Folding drone arms swing on this upright pin, by hand, a few times a day. Take z = 0 at the hinge's mid-height.

The fixed half has two cheeks with 5 mm bores, from z 12 to 16 and from -16 to -12. Between them lie two knuckles of the arm, also bored 5 mm, from 4.25 to 11 and from -9.8 to -4.25. A washer fills the space above them. Disc springs fill the space below and push the cheeks apart with about 500 N; the pin has to hold them together. It goes in from above once everything else is in place.

In flight each knuckle presses on the pin with about 1,000 N sideways, in opposite directions. The hinge gets dust and spray mist, and no regular oil. 1,200 a year.

The pin is both a bearing and a tie between the cheeks. I make it like a binding post, with a head above and an M3 thread in its foot for a screw and washer. The 7.5 mm head is only 1.2 mm thick, and a shallow slot holds it while the screw is drawn up.

The shank is 4.97 mm across, for 0.03 mm of play, and 32 mm long, to end level with the lower cheek.

The knuckles' forces lie 14.6 mm apart and the cheeks 28 mm, so each cheek holds the pin with about 520 N. From the middle of the lower cheek to that of its knuckle is 7 mm, which makes 3.7 N m, or about 300 MPa in the solid shank. That and the dry, dusty bores ask for a hard pin, so it is stainless 420: turned, tapped and slotted soft, then hardened, ground and passivated. The thread is 6.5 mm deep, enough for a 6 mm screw.

CAD program (build123d, mm):

```python
"""Pivot pin. A binding post that ties the cheeks against the disc springs: the slot holds it while the screw in its foot is drawn up.
Here z = 0 is the underside of the head, on top of the upper cheek: 16 mm above the hinge's mid-height."""

import math
from build123d import *

M3 = 3
M3_CORE = 2.5
DRILL_POINT = 140
EDGE = 0.3
HINGE_H = 32
PIVOT_D, PIVOT_PLAY = 5, 0.03
PIVOT_HEAD, PIVOT_SLOT = (7.5, 1.2), (1, 0.6)
PIVOT_THREAD, PIVOT_DRILL = 6.5, 8
LOW, HIGH = (Align.CENTER, Align.CENTER, Align.MIN), (Align.CENTER, Align.CENTER, Align.MAX)


def tapped_hole(major, core, thread, drilled):
    """What drill and tap take out of a blind hole, downward from z = 0."""
    point = core / 2 / math.tan(math.radians(DRILL_POINT / 2))
    with BuildPart() as hole:
        with BuildSketch(Plane.XZ):
            Polygon((0, 0), (0, -drilled - point), (core / 2, -drilled), (core / 2, -thread), (major / 2, -thread), (major / 2, 0), align=None)
        revolve(axis=Axis.Z)
    return hole.part


PIVOT_L = HINGE_H

with BuildPart() as pin:
    Cylinder((PIVOT_D - PIVOT_PLAY) / 2, PIVOT_L, align=HIGH)
    chamfer(pin.edges().sort_by(Axis.Z)[0], EDGE)
    Cylinder(PIVOT_HEAD[0] / 2, PIVOT_HEAD[1], align=LOW)
    chamfer(pin.edges().sort_by(Axis.Z)[-1], EDGE)
    with Locations((0, 0, PIVOT_HEAD[1])):
        Box(2 * PIVOT_HEAD[0], *PIVOT_SLOT, align=HIGH, mode=Mode.SUBTRACT)
    with Locations(Pos(0, 0, -PIVOT_L) * Rot(180, 0, 0)):
        add(tapped_hole(M3, M3_CORE, PIVOT_THREAD, PIVOT_DRILL), mode=Mode.SUBTRACT)

result = pin.part
```
